This part carries the steering bearings at the front of a youth bicycle's frame. Take its lower end as the datum.

- Bearings: a cup of 30.2 mm diameter sits 10 mm deep in each end, as a press fit. The fork leaves exactly 168 mm between the two cup flanges.
- A 25.4 mm steerer turns inside.
- A steel down tube, 28 mm wide and 40 mm deep, meets the axis 54 mm up, at 80.5 degrees to the part's lower end.
- Two 14 mm steel top tubes meet it 151 mm up, 9.5 mm to either side of the middle, at 79 degrees to its upper end.

When the rider pulls on both grips, the upper cup pushes sideways with about 1.8 kN. The bicycle is left out in the rain. We need 20,000 a year.

Two round seats have to stay true next to three welded joints, and that decides the process. The top tubes' welds start about 7 mm below the upper end, so they lie over the bearing seat. I therefore saw the tube to 169 mm, weld it into the frame, and only then ream both seats. The same tool faces the ends square to them, 0.5 mm off each, because the cups' flanges sit there; that leaves the 168 mm.

The material is S355, which welds readily to the other steel tubes. The tube is 35 mm outside with a 2.7 mm wall. Its 29.6 mm bore leaves 2.1 mm round the steerer, and only 0.25 mm a side to ream.

The seats are 30.1 mm, which gives the cups 0.1 mm of interference and leaves a wall of 2.45 mm round them. They are 12 mm deep, so that a 10 mm cup seats on its flange and not on the step.

At 35 mm, the tube is wider than the down tube and than the 33 mm across both top tubes, so all the mitres close on it. Powder coat protects it, with the seats plugged.

CAD program (CadQuery, mm):

```python
"""Head tube."""

import cadquery as cq

HEAD_FOOT = 296
HEAD_TOP = 464
HEAD_BORE = 30.1
CUP_DEPTH = 10
HEAD_D, HEAD_WALL = 35, 2.7

result = (
    cq.Workplane("XY")
    .circle(HEAD_D / 2)
    .circle(HEAD_D / 2 - HEAD_WALL)
    .extrude(HEAD_TOP - HEAD_FOOT)
    .faces("<Z")
    .workplane()
    .hole(HEAD_BORE, CUP_DEPTH + 2)
    .faces(">Z")
    .workplane()
    .hole(HEAD_BORE, CUP_DEPTH + 2)
)
```
